- Closes the gap between a desk's sloping lid and its flat top board, stops the lid, and receives its lock bolt.
- The lid is 24 mm thick and lies at 50° from level. Datum: the upper edge of its outer face.
- From there, the underside of the top board is 7.1 mm further up the slope.
- Side boards stand 752 mm apart.
- The bolt is 14 wide and 4 thick, at the middle of the width. Its centre is 3.5 mm from the lid's inner face, and it comes 8 mm out of the lid's upper edge.
- The shut lid leans inward on this piece with 18 N.
- It is seen from the front, beside the lid, in a heated room.
- 120 a year.

A single length of teak does all three jobs. Its section is 38 mm thick, measured square to the slope. The upper side is sawn at the slope's angle, so it lies flat under the top board, and the front face lines up with the lid's.

A rebate 24 mm deep takes the lid's thickness. Behind it a 14 mm thick lip reaches 6 mm under the lid, with a 1.5 mm gap at the lid's edge. The lip runs the whole width, so 18 N is spread thin.

The bolt's keep is a routed slot 6 wide and 8 deep. The bolt crosses the gap and enters 6.5 mm, with 17.5 mm between the slot and the show face.

Four 8 mm dowel holes, 19 deep, go into the sawn face at 110 and 330 mm either side of the middle, well clear of the keep. The length is 751.8 mm, to slip between the sides.

CAD program (FreeCAD, mm):

```python
"""Lock rail. y runs up the slope and z out of it; the origin is at the middle of the width, 1.5 mm (GAP) up the slope from the upper edge of the lid's outer face. The lid shuts into the rebate."""

from math import cos, radians, sin
import FreeCAD as App
import Part
from FreeCAD import Vector

WIDTH = 796
DESK_Z = 750
TOP_Z = 1100
GAP = 1.5
FIT = 0.2
DOWEL_D, DOWEL_L, DOWEL_IN = 8, 30, 12  # 8 x 30 fluted dowels; DOWEL_IN goes into the top board, the rest into this rail
PIN_OUT = 1
SLOPE, SIDE_T, SIDE_IN = 50, 20, 2
DESK_W = WIDTH - 2 * (SIDE_IN + SIDE_T)
LID_L = 427
LID_T = 24
LID_STOP, LOCK_RAIL_T, RAIL_DOWELS, RAIL_DOWEL_IN = 6, 38, (-330, -110, 110, 330), 24  # the lock rail is dowelled under the top, clear of the bolt's keep
SIN, COS = sin(radians(SLOPE)), cos(radians(SLOPE))
LID_Z = DESK_Z + GAP / 2 + PIN_OUT * SIN + (LID_T + GAP / 2) * COS
SLOPE_L = (TOP_Z - LID_Z) / SIN
LOCK_RAIL_FACE = SLOPE_L - LID_L - GAP
LOCK_RAIL = [
    (0, 0),
    (0, -LID_T),
    (-LID_STOP - GAP, -LID_T),
    (-LID_STOP - GAP, -LOCK_RAIL_T),
    (LOCK_RAIL_FACE + LOCK_RAIL_T * COS / SIN, -LOCK_RAIL_T),
    (LOCK_RAIL_FACE, 0),
]
RAIL_DOWEL_AT = (LOCK_RAIL_FACE + RAIL_DOWEL_IN * COS, -RAIL_DOWEL_IN * SIN)  # on the rail's bevel
BOLT_W = 14
BOLT_Z = 3.5
THROW = 8
KEEP_W = 6

rail_l = DESK_W - FIT
points = [Vector(-rail_l / 2, y, z) for y, z in LOCK_RAIL]
rail = Part.Face(Part.makePolygon(points + points[:1])).extrude(Vector(rail_l, 0, 0))

# A routed slot whose round ends lie beyond the length of what goes in.
x, r, z = (BOLT_W + 1) / 2, KEEP_W / 2, BOLT_Z - LID_T
slot = Part.Wire([
    Part.LineSegment(Vector(-x, 0, z - r), Vector(x, 0, z - r)).toShape(),
    Part.Arc(Vector(x, 0, z - r), Vector(x + r, 0, z), Vector(x, 0, z + r)).toShape(),
    Part.LineSegment(Vector(x, 0, z + r), Vector(-x, 0, z + r)).toShape(),
    Part.Arc(Vector(-x, 0, z + r), Vector(-x - r, 0, z), Vector(-x, 0, z - r)).toShape(),
])
keep = Part.Face(slot).extrude(Vector(0, THROW, 0))

dowels = [
    Part.makeCylinder(DOWEL_D / 2, DOWEL_L - DOWEL_IN + 1, Vector(x, *RAIL_DOWEL_AT), Vector(0, -SIN, -COS))
    for x in RAIL_DOWELS
]

result = rail.cut(keep).cut(dowels)
Part.show(result)
```
